- Where a machine's level beam turns up by 45 degrees, two thin box tubes meet. This part goes between their ends and keeps the walls from folding.
- Both tubes are 70 wide, 40 deep and 2 mm thick, with 8 mm outside corners. Both are cut at 22.5 degrees, so each end measures 70 x 43.3 mm.
- The tubes are of S235 and may be welded.
- The corner carries a bending moment of 675 N m that tends to close it.
- The upper tube has no other vent while it is welded and coated; the lower one is vented to the outside.
- Hidden once welded, indoors.
- 2,000 a year.

A moment of 675 N m puts 675 / 0.038 = 17.8 kN into the top and bottom walls of the tubes. Each force has to turn 45 degrees at the corner, which leaves 2 × 17.8 × sin 22.5° = 13.6 kN pushing the thin walls out of line. A flat plate across the joint takes this in its own plane.

I make it of 4 mm S235, laser cut and deburred. Across the hole it has 68 x 4 mm of steel, so the stress is 50 MPa.

The outline is 77 x 50.3 mm with 11.5 mm corners. That leaves a rim of 3.5 mm all round both tubes, a ledge for the fillet welds. The 9 mm hole in the middle vents the upper tube into the lower one.

The part in CadQuery (millimetres):

```python
"""Mitre plate. Is welded between beam and riser, and keeps their thin walls from folding at the corner."""

from math import cos, radians
import cadquery as cq

M8_HOLE = 9
TUBE_W, TUBE_R = 70, 8
TUBE_H = 40
RISE = 45
MITRE_RIM = 3.5
PLATE_T = 4

result = (
    cq.Workplane("XY")
    .rect(TUBE_W + 2 * MITRE_RIM, TUBE_H / cos(radians(RISE / 2)) + 2 * MITRE_RIM)
    .extrude(PLATE_T)
    .edges("|Z")
    .fillet(TUBE_R + MITRE_RIM)
    .faces(">Z")
    .workplane(origin=(0, 0, PLATE_T))
    .hole(M8_HOLE)  # vents the riser
)
```
